The finger bones of a prosthetic hand are hollow, with a magnet, an angle sensor and thin leads inside. This part closes a window in the bone's side.

Measured from the middle of the window:
- The recess round it is 9.2 × 5.2 mm with 1.1 mm corners, and 0.9 to 1.3 mm deep at its middle, depending on the bone.
- The leads' window, on one side of the bone, is 7.6 × 3.6 mm. The sensor's, on the other, is up to 4.3 mm high and 3.4 mm long; beside it at least 5 mm of the recess's length is floor.
- The sensor, 4 × 3 × 1.5 mm, must not work out. The leads are 0.4 mm thick, and the fitter wants to see them once the window is closed.
- A soft skin covers the outside and may press on it with 6 N.

It stays indoors and dry, near room temperature. Each hand has ten, so 200 a year.

A plate of 9 × 5 mm leaves 0.1 mm all round in the recess and overlaps the leads' window by 0.7 mm on every side, enough for a line of glue. Over the sensor the glue goes on the floor beside the window. At 0.8 mm thick it lies below the bone's surface at the middle of even the shallowest recess.

A closed plate would hide the leads. Four triangles, turned alternately up and down, open it and leave slanting struts 0.6 mm wide that tie the two long edges together. Each opening is 1.9 mm wide and 3.1 mm high. The largest circle that fits is 1.4 mm, so the sensor, 1.5 mm at its thinnest, stays in.

The corners are rounded to 1 mm to follow the recess. Struts this fine suit resin printing. The plates lie flat, with the supports on the face that is glued down, and many fit on one build plate, so 200 a year need no tool.

The model, in CadQuery:

```python
"""Short lattice."""

import cadquery as cq

COVER_THICK = 0.8
COVERS = {"Short lattice": (9, 5)}  # length, height


def cover(name, bays):
    length, height = COVERS[name]
    pitch, strut = (length - 1.6) / (bays + 1), 0.7
    part = (
        cq.Workplane("XY")
        .box(length, height, COVER_THICK, centered=(True, True, False))
        .edges("|Z")
        .fillet(1)
    )
    for k in range(bays):
        x, way = (k - (bays - 1) / 2) * pitch, (-1) ** k
        base, rise = pitch - strut * 0.75, height / 2 - strut - 0.1
        window = (
            cq.Workplane("XY")
            .polyline([(x - way * base, -way * rise), (x + way * base, -way * rise), (x, way * (rise - 0.3))])
            .close()
            .extrude(COVER_THICK)
        )
        part = part.cut(window)
    return part


def make_short_lattice():
    return cover("Short lattice", 4)


result = make_short_lattice()
```
